- Covers the left side of an indoor robot: shoulder, front wing and the skirt between the wheels.
- Datum: the robot's middle on the floor; points are (ahead, up) in mm.
- Body surface at the middle: half width 251 at 50 up, 267 at 334, 228 at 452.
- Neighbours: deck, ending 188 from the middle line; tail at −378; nose along (347, 176), (349, 212), (331, 225), (261, 345), (335, 387), (392, 448). A light band is bonded behind the edge (−244, 394), (−20, 422), (212, 432), (239, 355), (−44, 187).
- Wheel openings: radius 150 about (−235, 110), 147 about (200, 118).
- Bonded supports: at −50 and 2 on the skirt, and at ±299 under the shoulder.
- A padded bearer under the seam to the deck, from −350 to 325, carries the shoulder's upper edge.
- Stop button: 16 mm thread at (250, 436), square to the surface.
- A lamp inside the skirt at −22 shines down and out.
- 60 mm ground clearance; knocks, disinfectant.
- 50 a year.

This is a large, thin panel curved both ways, about 770 mm long. At 50 a year an injection mould for it would never pay, so I vacuum-form ABS over one tool and rout the outline. The sheet starts 4 mm thick, for it loses about a quarter as it is drawn, which leaves the 3 mm wall of the model. ABS takes a knock without cracking and takes paint, which keeps the disinfectant off it.

Shoulder, wing and skirt stay one piece, so the surface runs unbroken round the light band and only the outer edges need fitting. The upper edge stands 188.6 mm from the middle line, which leaves a 0.6 mm seam to the deck. The skirt ends 66 mm above the floor.

There are no lugs: a formed sheet cannot have them, and the bonded supports carry it, with the bearer under its upper edge. The holes are drilled in a jig after forming. One of 16.2 mm, square to the shoulder, takes the stop button. Two of 4 mm, 50 mm apart and 73 mm up, let the skirt's lamp shine outward.

The model, in FreeCAD:

```python
"""Flank left."""

import math

import FreeCAD as App
import Part
from FreeCAD import Vector

Y = Vector(0, 1, 0)


def oblong(u0, u1, v0, v1, r=0):
    return [(u0, v0, r), (u1, v0, r), (u1, v1, r), (u0, v1, r)]


WALL = 3
SEAM = 0.6
DECK_FLAT = 120
SILL_Z = 50
BODY_ROWS = [
    (-440, 205, 238, 310, 214, 402, 25, 414), (-390, 227, 253, 312, 226, 408, 25, 422), (-340, 242, 261, 314, 231, 415, 25, 430),
    (-280, 250, 265.3, 317, 232, 424, 25, 440), (-200, 251, 266.2, 322, 231, 434, 25, 451), (-100, 251, 266.6, 328, 229, 445, 25, 460),
    (0, 251, 266.9, 334, 228, 452, 22, 462), (100, 251, 267.2, 339, 227, 455, 18, 462), (200, 251, 267.4, 343, 225, 456, 13, 462),
    (265, 247, 267, 346, 220, 455, 11, 462), (315, 227, 263, 348, 213, 454, 10, 462), (355, 198, 252, 349, 206, 453, 10, 462), (415, 146, 226, 350, 197, 449, 10, 457)]
DECK_HALF, BROW_X, PANEL_END, SKIRT_Z = 188, 392, -378, 66
ARCHES = ((-235, 110, 150), (200, 118, 147))  # x, z, radius
GUIDE_OUT = [(-400, 363), (-244, 394, 1500), (-20, 422, 2000), (212, 432, 16), (239, 355, 22), (-44, 187, 70), (-135, 187)]
FENDER = [(347, 176), (349, 212), (331, 225, 40), (261, 345, 4.5), (335, 387, 200), (BROW_X, 448), (BROW_X, 480)]  # where the flank meets the fascia
SILL_LAMP_X, SILL_EYES = -22, (-25, 25)  # the sill lamp also shines through two holes in the skirt
STOP_AT, PANEL_HOLE = (250, 436), 16.2  # emergency stop on each shoulder


def outline(points):
    """A closed wire through (u, v) or (u, v, corner radius)."""
    spots, edges = [], []
    for k, (u, v, *r) in enumerate(points):
        p = Vector(u, v, 0)
        if not r or not r[0]:
            spots.append([p])
            continue
        a, b = ((Vector(*points[i % len(points)][:2]) - p).normalize() for i in (k - 1, k + 1))
        half = math.acos(a.dot(b)) / 2
        middle = (a + b).normalize()
        spots.append([p + a * (r[0] / math.tan(half)), p + middle * (r[0] / math.sin(half) - r[0]), p + b * (r[0] / math.tan(half))])
    for here, then in zip(spots, spots[1:] + spots[:1]):
        if len(here) == 3:
            edges.append(Part.Arc(*here).toShape())
        if (here[-1] - then[0]).Length > 1e-6:
            edges.append(Part.LineSegment(here[-1], then[0]).toShape())
    return Part.Wire(edges)


def both_sides(half):
    """The whole of an outline that is given for u > 0."""
    return half + [(-u, *rest) for u, *rest in half[::-1]]


def grown(points, by):
    """An anticlockwise outline moved outward; by has one distance for each side."""
    out = []
    for k, (u, v, *r) in enumerate(points):
        p = Vector(u, v, 0)
        a = (p - Vector(*points[k - 1][:2])).normalize()
        b = (Vector(*points[(k + 1) % len(points)][:2]) - p).normalize()
        turn = a.cross(b).z
        q = p + (a * by[k] - b * by[k - 1]) * (1 / turn)
        out.append((q.x, q.y, max(r[0] + math.copysign(1, turn) * (by[k] + by[k - 1]) / 2, 0) if r and r[0] else 0))
    return out


def level(axis, at):
    """The plane square to an axis, with (x, z) or (y, z) in it."""
    return {
        "y": App.Placement(Vector(0, at, 0), App.Rotation(Vector(1, 0, 0), 90)),
        "x": App.Placement(Vector(at, 0, 0), App.Rotation(Vector(1, 1, 1), 120)),
    }[axis]


def lofted(rows, axis):
    """A smooth body through (place along the axis, outline) rows."""
    wires = [outline(points).transformed(level(axis, at).toMatrix()) for at, points in rows]
    return Part.makeLoft(wires, True, False, False, 8)


def slope(rows, k, i):
    a, b = rows[max(k - 1, 0)], rows[min(k + 1, len(rows) - 1)]
    return (b[i] - a[i]) / (b[0] - a[0])


def even(rows, count):
    """Rows at even steps, on curves that pass through the given ones and never overshoot them."""
    def rate(k, i):
        sides = [(rows[j + 1][i] - rows[j][i]) / (rows[j + 1][0] - rows[j][0]) for j in (k - 1, k) if 0 <= j < len(rows) - 1]
        return 2 * sides[0] * sides[-1] / (sides[0] + sides[-1]) if sides[0] * sides[-1] > 0 else 0

    out = []
    for n in range(count + 1):
        place = rows[0][0] + (rows[-1][0] - rows[0][0]) * n / count
        k = max(j for j in range(len(rows) - 1) if rows[j][0] <= place)
        h = rows[k + 1][0] - rows[k][0]
        t = (place - rows[k][0]) / h
        out.append((place, *(a + (b - a) * t * t * (3 - 2 * t) + h * t * (1 - t) * (rate(k, i) * (1 - t) - rate(k + 1, i) * t) for i, (a, b) in enumerate(zip(rows[k], rows[k + 1])) if i)))
    return out


def flanks(inset=0):
    """Flanks, shoulders and deck as one long body, inset under the skin."""
    rows, given = [], even(BODY_ROWS, 19)
    for k, (x, sill, wide, crease, top, high, r, deck) in enumerate(given):
        half = [(sill, SILL_Z), (wide, crease), (top, high, r), (DECK_FLAT, deck, 250)]
        lean = [(slope(given, k, 1) + slope(given, k, 2)) / 2, (slope(given, k, 2) + slope(given, k, 4)) / 2, slope(given, k, 5), slope(given, k, 7)]
        by = [-inset * math.hypot(1, s) for s in lean]
        rows.append((x, grown(both_sides(half), by + by[2::-1] + [inset])))
    return lofted(rows, "x")


def region(points):
    return Part.Face(outline(points))


def disc(u, v, r):
    return Part.Face(Part.Wire([Part.makeCircle(r, Vector(u, v, 0))]))


def one(shape):
    return max(shape.Faces, key=lambda f: f.Area)


def arches():
    (x, z, r), front = ARCHES
    return [disc(x, z, r), disc(*front), region([(300, 100), (420, 100), (420, 115), (300, 217)]), region([(x, 40), (x + r + 9, 40), (x + r - 1, z + 18), (x, z + 18)])]


def flank_outline():
    """Shoulder, front wing and skirt, seen from the side."""
    side = region([*GUIDE_OUT, (-135, SKIRT_Z), (FENDER[0][0], SKIRT_Z), *FENDER, (-400, 480)])
    return one(side.cut([*arches(), region(oblong(-450, PANEL_END, 0, 500))]))


def across(face, near=DECK_HALF + SEAM, far=300):
    """A side outline drawn through the right flank."""
    return face.transformed(level("y", -near).toMatrix()).extrude(Y * (near - far))


def on_skin(body, start, end):
    """Where a line from outside to inside first meets a body: the point and the normal there, pointing out."""
    inside = Part.makeLine(start, end).common(body)
    hit = min(inside.Vertexes, key=lambda v: (v.Point - start).Length)
    face = min(body.Faces, key=lambda f: f.distToShape(hit)[0])
    normal = face.normalAt(*face.Surface.parameter(hit.Point))
    return hit.Point, normal if normal.dot(end - start) < 0 else normal * -1


def flank_holes(body):
    x, z = STOP_AT
    point, out = on_skin(body, Vector(x, -300, z), Vector(x, 0, z))
    stop = Part.makeCylinder(PANEL_HOLE / 2, 7, point + out, out * -1)
    return [stop, *(Part.makeCylinder(2, 36, Vector(SILL_LAMP_X + eye, -270, SKIRT_Z + 7), Y) for eye in SILL_EYES)]


def make_flank_right():
    body = flanks()
    part = body.common(across(flank_outline())).cut(flanks(WALL))
    return part.cut(flank_holes(body)).removeSplitter()


shape = make_flank_right()

result = shape.mirror(Vector(0, 0, 0), Y)
Part.show(result)
```
